Inside the tail of an unmanned helicopter, a square carbon tube in the boom has to be joined to a smaller one in the swept fin. This part is the joint; 120 a year.

Take the rear end of the boom tube as datum.
- Boom tube: 35 mm square, 1 mm wall, level.
- Fin tube: 18 mm square, rising aft at 48.5 degrees. Its lower end lies on the boom tube's axis, 5.5 mm behind the datum.
- Boom skin: 2 mm thick, about 54 mm wide and 74 mm deep outside, its floor 25 mm below the tube's axis.
- Fin skins: inner faces 22 mm apart. They start at the boom's roof; inside the boom there are none.
- Motor cables come along above the boom tube and turn up into the fin, ahead of its tube.

The tail propeller pushes sideways with up to 22 N, 280 mm up the fin tube. Everything is bonded. Keep it light: it sits almost a metre behind the rotor.

The side thrust bends the fin tube by 22 x 0.28 = 6.2 N m and twists the boom tube by about 4.6 N m. The boom tube therefore gets a long plug and the fin tube a deep socket, instead of butt joints.

A 32.7 mm square plug reaches 35 mm into the boom tube, with 0.15 mm for glue on each side. Most of that length is hollowed to a 2.5 mm wall to save weight. Behind the tube's end the plug is left solid, and the fin's socket starts there.

The socket is 18.3 mm square and holds the lowest 58 mm of the fin tube. Nearly all of it lies inside the boom; only its top front corner reaches up between the fin's skins, by about 8 mm. To fit there with 0.15 mm for glue on each side, its flanks are only 1.7 mm thick. So small a bond is not counted on, and the socket has to carry the 6.2 N m alone. It is 24 x 21.7 mm outside, so its section modulus is (24 x 21.7³ - 18.3⁴) / (6 x 21.7) = 1020 mm³ and the stress about 6 MPa. Printed PA12 breaks at about 45 MPa, so it holds.

A thin rim ties the joint to the boom's skin. Above the plug the rim is cut away, which leaves the cables their path.

A plug and a socket at 48.5 degrees to each other, plus a curved rim, would take many set-ups to mill. Printed PA12 makes them in one piece.

The model, in CadQuery:

```python
"""Fin root. Plugs the end of the boom's spar, and takes the fin's.

x runs aft from the rotor's mast and z up from the floor; the rear end of the boom tube, on its axis, is at x = 975, z = 402.5.
"""

import math
import cadquery as cq

SKIN = 2.0
GLUE_GAP = 0.15
ROOF_FALL, ROOF_BLEND, SHOULDER_BLEND = 0.11, 10, 6
HULL_ROWS = [
    (406, 485, 29, 40, 41, 32, 440, 16, 367, 3, 19),
    (460, 482, 27, 38, 40, 30, 436, 19, 375, 3, 18),
    (600, 474, 24, 34, 36, 28, 431, 17, 376, 3, 16),
    (900, 456, 19, 27, 29, 22, 419, 14, 377, 3, 13),
    (1140, 441, 15, 21, 23, 18, 409, 12, 378, 2, 11)]
BOOM = (600, 1140)
STATIONS = 14  # steps from section to section
FIN_HALF = 13
FORMER_L = 14
SPAR, SPAR_X, SPAR_Z = (35, 1, 2.5), (422, 975), 402.5
FIN_SPAR = (18, 1, 1.5)
FIN_SPAR_ALONG = (-280, -46)
FIN_ANGLE = 48.5
TAIL_AXIS = (1166, 612)
SIDES = (1, -1)  # right, left


def meeting(one, first, two, second):
    """How far a corner moves when its sides move along their normals."""
    cross = one.cross(two).z
    if abs(cross) < 0.25:
        return (one * first + two * second) * (1 / (1 + one.dot(two)))
    return cq.Vector((first * two.y - second * one.y) / cross, (second * one.x - first * two.x) / cross)


def row_at(rows, x):
    """The row at x, on curves that pass through the given rows and never overshoot them."""
    rates = [[(v - u) / (b[0] - a[0]) for u, v in zip(a, b)] for a, b in zip(rows, rows[1:])]
    slopes = [rates[0], *([2 * p * q / (p + q) if p * q > 0 else 0 for p, q in zip(a, b)] for a, b in zip(rates, rates[1:])), rates[-1]]
    k = min(max(sum(r[0] <= x for r in rows) - 1, 0), len(rows) - 2)
    h = rows[k + 1][0] - rows[k][0]
    t = (x - rows[k][0]) / h
    return [(1 + 2 * t) * (1 - t) ** 2 * a + t * (1 - t) ** 2 * h * p + t * t * (3 - 2 * t) * b + t * t * (t - 1) * h * q for a, b, p, q in zip(rows[k], rows[k + 1], slopes[k], slopes[k + 1])]


def corners_of(row):
    top, roof, upper, wide, floor, shoulder, rise, bottom, keel = row[1:10]
    points = [(0, top), (roof, top - ROOF_FALL * roof), (upper, shoulder + rise), (wide, shoulder), (floor, bottom + keel), (0, bottom)]
    return [cq.Vector(*p) for p in points]


def section(before, row, after, wall):
    """The outline across x that lies a wall inside the skin."""
    half, back, ahead = corners_of(row), corners_of(before), corners_of(after)
    ways = [(b - a).normalized() for a, b in zip(half, half[1:])]
    inward = [cq.Vector(w.y, -w.x) for w in ways]
    depth = [wall * math.hypot(1, (ahead[i] + ahead[i + 1] - back[i] - back[i + 1]).dot(n) / 2 / (after[0] - before[0])) for i, n in enumerate(inward)]
    legs = [[half[0] + cq.Vector(0, depth[0] / inward[0].y)]]
    for i, blend in enumerate((ROOF_BLEND, SHOULDER_BLEND, SHOULDER_BLEND, row[10]), 1):
        a, b = (min(blend, 0.42 * (half[j] - half[i]).Length) for j in (i - 1, i + 1))
        shifts = [inward[i - 1] * depth[i - 1], meeting(inward[i - 1], depth[i - 1], inward[i], depth[i]), inward[i] * depth[i]]
        middle = (inward[i - 1] + inward[i]).normalized()
        lack = wall * math.hypot(1, (ahead[i] - back[i]).dot(middle) / (after[0] - before[0])) - (shifts[0] + shifts[1] * 2 + shifts[2]).dot(middle) / 4  # keeps the wall in a steep corner
        legs.append([half[i] - ways[i - 1] * a + shifts[0], half[i] + shifts[1] + middle * (2 * max(lack, 0)), half[i] + ways[i] * b + shifts[2]])
    legs.append([half[5] + cq.Vector(0, depth[4] / inward[4].y)])
    edges = []
    for side in SIDES:
        placed = [[cq.Vector(row[0], side * p.x, p.y) for p in leg[::side]] for leg in legs[::side]]
        for a, b in zip(placed, placed[1:]):
            edges.append(cq.Edge.makeLine(a[-1], b[0]))
            if len(b) > 1:
                edges.append(cq.Edge.makeBezier(b))
    return cq.Wire.assembleEdges(edges)


def room(wall, x0, x1):
    """The room a wall inside the boom's skin, from x0 to x1."""
    start, end = BOOM
    places = [start + (end - start) * k / STATIONS for k in range(STATIONS + 1)]
    body = cq.Solid.makeLoft([section(*(row_at(HULL_ROWS, x + step) for step in (-1, 0, 1)), wall) for x in places])
    slab = cq.Workplane("YZ", origin=(x0, 0, 400)).rect(120, 200).extrude(x1 - x0)
    return cq.Workplane(obj=body).intersect(slab)


def spar_plug(side, radius, x0, x1):
    """A square bar with round edges, on the boom spar's axis."""
    return cq.Workplane("YZ", origin=(x0, 0, SPAR_Z)).rect(side, side).extrude(x1 - x0).edges("|X").fillet(radius)


FIN_PLACE = cq.Plane(cq.Location((TAIL_AXIS[0], 0, TAIL_AXIS[1]), (0, 90 - FIN_ANGLE, 0)))  # z runs up the fin
FIN_FILL = FIN_HALF - SKIN - GLUE_GAP

x, plug = SPAR_X[1], SPAR[0] - 2 * (SPAR[1] + GLUE_GAP)

# A rim that follows the skin, on a thin web
former = room(SKIN + GLUE_GAP, x, x + FORMER_L).cut(room(2 * SKIN + GLUE_GAP, x + 2, x + FORMER_L + 1))
above = cq.Workplane("XY", origin=(x, 0, SPAR_Z + plug / 2)).box(FORMER_L, 80, 500 - SPAR_Z - plug / 2, centered=(False, True, False))

fin_block = (
    cq.Workplane(FIN_PLACE)
    .workplane(offset=FIN_SPAR_ALONG[0] + 4)
    .rect(24, 2 * FIN_FILL)
    .extrude(54)
)
fin_socket = (
    cq.Workplane(FIN_PLACE)
    .workplane(offset=FIN_SPAR_ALONG[0])
    .sketch()
    .rect(FIN_SPAR[0] + 2 * GLUE_GAP, FIN_SPAR[0] + 2 * GLUE_GAP)
    .vertices()
    .fillet(FIN_SPAR[2])
    .finalize()
    .extrude(60)
)

result = (
    former.cut(above)
    .union(spar_plug(plug, SPAR[2] - SPAR[1], x - 35, x + 22))
    .cut(spar_plug(plug - 5, 2, x - 35, x - 6))
    .union(fin_block)
    .cut(fin_socket)
)
```
